A kneeling submersible pilot needs two thrust levers and a compass within reach, just above the floor and below his window. The stand sits on a floor board 298 mm wide, with about 140 mm of free length ahead of his chest rest. Each unit mounts through a panel by a 22 mm threaded neck, 14 mm long, with terminals reaching 40 mm below the panel. Lever bases are 48 mm across and the compass 72 mm; the knobs stand 94 mm above the panel and may be pushed with 100 N. Board and stand enter the cabin together through a 350 mm round opening. Dry cabin air; one a year.

The stand has to hold three panel units and leave their undersides open for nuts and cables. A sheet folded twice into a bridge does that, with both ends open for a spanner.

It is 290 mm wide, 110 mm high and 76 mm deep. The width nearly fills the board, and the section still passes the 350 mm opening. Under the top there is 107 mm, so cables can turn below the 40 mm terminals.

Three 22.5 mm holes lie in a row: the compass in the middle and a lever 95 mm to each side. That leaves 35 mm between the compass and each lever's base.

A 100 N push on a knob puts 9.4 N m into the top. Even if it all goes one way past a hole, 53.5 mm of 3.04 mm sheet sees 114 MPa, well inside S355. The sheet is laser-cut with its holes, folded at a 3.8 mm inside radius, welded to the board by its two lower edges, and painted.

The part in FreeCAD (millimetres):

```python
"""Lever stand, drawn as (across, up) from the middle of its foot on the board; z runs forward from its aft edge."""

import FreeCAD as App
import Part
from FreeCAD import Vector

T_SKIN = 3.04
STOOL = (290, 300, 110)
STAND_L = 76
STAND_UNITS_X = (-95, 95, 0)
CONTROL_NECK = 22  # IEC 60947-5-1 panel hole


def bend_radius(t):
    return 1.25 * t


def rounded_block(wide, high, r):
    """A block as long as the stand, with its two upper long edges rounded."""
    block = Part.makeBox(wide, high, STAND_L, Vector(-wide / 2, 0, 0))
    edges = [e for e in block.Edges if e.BoundBox.ZLength > STAND_L / 2 and e.CenterOfMass.y > high / 2]
    return block.makeFillet(r, edges)


wide, _, high = STOOL
r = bend_radius(T_SKIN)

outside = rounded_block(wide, high, r + T_SKIN)
inside = rounded_block(wide - 2 * T_SKIN, high - T_SKIN, r)
stand = outside.cut(inside)

holes = [
    Part.makeCylinder((CONTROL_NECK + 0.5) / 2, T_SKIN, Vector(x, high, STAND_L / 2), Vector(0, -1, 0))
    for x in STAND_UNITS_X
]
stand = stand.cut(holes)

result = stand
Part.show(result)
```
